A quadcopter carries its battery and a 1 kg payload on a small platform hung below the body. Design that platform.

- It hangs from four posts, 6 mm in diameter and tapped M3, on a rectangle of 56 mm lengthwise by 46 mm across.
- The battery, 112 × 34 × 31 mm, lies lengthwise on top between the posts. It is held by straps up to 25 mm wide that pass down close beside it.
- The payload hangs underneath. In a hard landing the two together pull down with 36 N.
- The landing legs pass 63 mm from the centre on either side, so stay well inside them.
- The battery is changed in the field, in wet grass, every few minutes of flying.
- Yearly need: 2,000.

This is a plate on four corners with a strap along each side. I make it 68 × 59 mm, which leaves at least 6 mm from the screw centres to the edge and stays far inside the legs. The battery may overhang the ends, since only its middle needs support.

The strap slots are 40 × 4 mm, 23 mm from the middle line. Their inner edges lie 4 mm outside the battery's flanks, so a strap drops almost straight down. They end 6 mm short of the screw holes. The payload has no holes of its own and must be strapped on through the same slots. It needs a strap of its own, or every battery change lets it go. One strap loops over the plate and the other under it, so they can only lie side by side: a 40 mm slot takes two of 18 mm, or a 25 mm battery strap and a 10 mm one for the payload, but not two of 25 mm.

Thickness follows from the landing. With 36 N at the middle of the 56 mm span, and 51 mm of width left between and beside the slots, 1.5 mm plate with the slots' edges rounded sees 504 / 18.9 = 27 MPa. Carbon-epoxy takes many times that. The outline is routed, with 1.5 mm corner rounds. A square edge of routed carbon chafes through a strap that pulls on it, so the slots' edges are rounded to 0.5 mm on both faces and sanded smooth.

The part in build123d (millimetres):

```python
"""Battery tray."""

from build123d import *

M3_CLEAR = 3.2
TRAY_L, TRAY_W, TRAY_T, TRAY_ROUND = 68, 59, 1.5, 1.5
TRAY_PITCH = (56, 46)
STRAP_Y, STRAP_L, STRAP_W = 23, 40, 4
STRAP_ROUND = 0.5  # on the slots' edges, which would chafe the straps; sanded smooth


def grid(pitch_x, pitch_y, y=0):
    return [(i * pitch_x / 2, y + j * pitch_y / 2) for i in (-1, 1) for j in (-1, 1)]


TRAY_POSTS = grid(*TRAY_PITCH)

with BuildPart() as tray:
    with BuildSketch():
        RectangleRounded(TRAY_L, TRAY_W, TRAY_ROUND)
        with Locations((0, -STRAP_Y), (0, STRAP_Y)):
            SlotOverall(STRAP_L, STRAP_W, mode=Mode.SUBTRACT)
        with Locations(*TRAY_POSTS):
            Circle(M3_CLEAR / 2, mode=Mode.SUBTRACT)
    extrude(amount=TRAY_T)
    middles = [(e, e.center()) for e in tray.edges()]
    rims = [e for e, m in middles if abs(m.X) < STRAP_L / 2 + 1 and abs(m.Y) < TRAY_W / 2 - 1 and abs(m.Z - TRAY_T / 2) > TRAY_T / 4]
    fillet(rims, STRAP_ROUND)  # the slots' edges on both faces

result = tray.part
```
